One shell serves two variants of a floor-cleaning robot. The wet one fills its tank through a point under the lid; in the dry one that point is a blind cup, and this part closes it. Heights are from the lid's seat, which is zero.

- Cup: 5.62 mm across at the top, 5.54 mm at its floor, which lies at -4.4 mm.
- Round recess about the cup: 10.4 mm across, floor at -0.6 mm, with a pointed end for a fingernail.
- Underside of the closed lid: +1.7 mm.
- Stays in when the robot is turned over, yet comes out by hand.
- Keeps out dust and splashes at room temperature.
- 200,000 a year.

A soft plug can hold by its own squeeze, so it needs no thread or catch. Silicone stays elastic when left compressed for years, and it moulds in a simple two-part tool.

The neck is 5.8 mm across from the recess down to -3 mm, where the cup is 5.61 to 5.56 mm, a squeeze of 0.19 to 0.24 mm. A hollow from above, about 3 mm across, leaves a wall near 1.5 mm that can give way. The tip tapers to find the cup and stops 0.6 mm above its floor.

The 9 mm head sits in the recess and stands 0.8 mm proud, which leaves 0.9 mm under the lid and an edge for the fingernail. Air trapped in the blind cup has to escape past the neck, so staying seated is to be tested.

CAD program (FreeCAD, mm):

```python
"""Deck plug."""

import FreeCAD as App
import Part
from FreeCAD import Vector
import math

PLUG_D = 9
PLUG_NECK_D = 5.6
PLUG_SINK = 0.6

seat = -PLUG_SINK
rim_r = 0.5
rim = Vector(PLUG_D / 2 - rim_r, 0, 0.8 - rim_r)
rim_top = rim + Vector(0, 0, rim_r)
rim_mid = rim + Vector(rim_r * math.sqrt(0.5), 0, rim_r * math.sqrt(0.5))
rim_side = rim + Vector(rim_r, 0, 0)

# Half section in the XZ plane, from the rounded rim down and back up through the bore
outline = Part.makePolygon([
    rim_side,
    Vector(PLUG_D / 2, 0, seat),
    Vector(PLUG_NECK_D / 2 + 0.1, 0, seat),
    Vector(PLUG_NECK_D / 2 + 0.1, 0, -3),
    Vector(PLUG_NECK_D / 2 - 0.5, 0, -3.8),
    Vector(0, 0, -3.8),
    Vector(0, 0, 0.2 - 2.6),
    Vector(1.3, 0, 0.2 - 2.6),
    Vector(1.5, 0, 0.8),
    rim_top,
])
rounding = Part.Arc(rim_top, rim_mid, rim_side).toShape()
section = Part.Face(Part.Wire(outline.Edges + [rounding]))
plug = section.revolve(Vector(0, 0, 0), Vector(0, 0, 1), 360)

result = plug
Part.show(result)
```
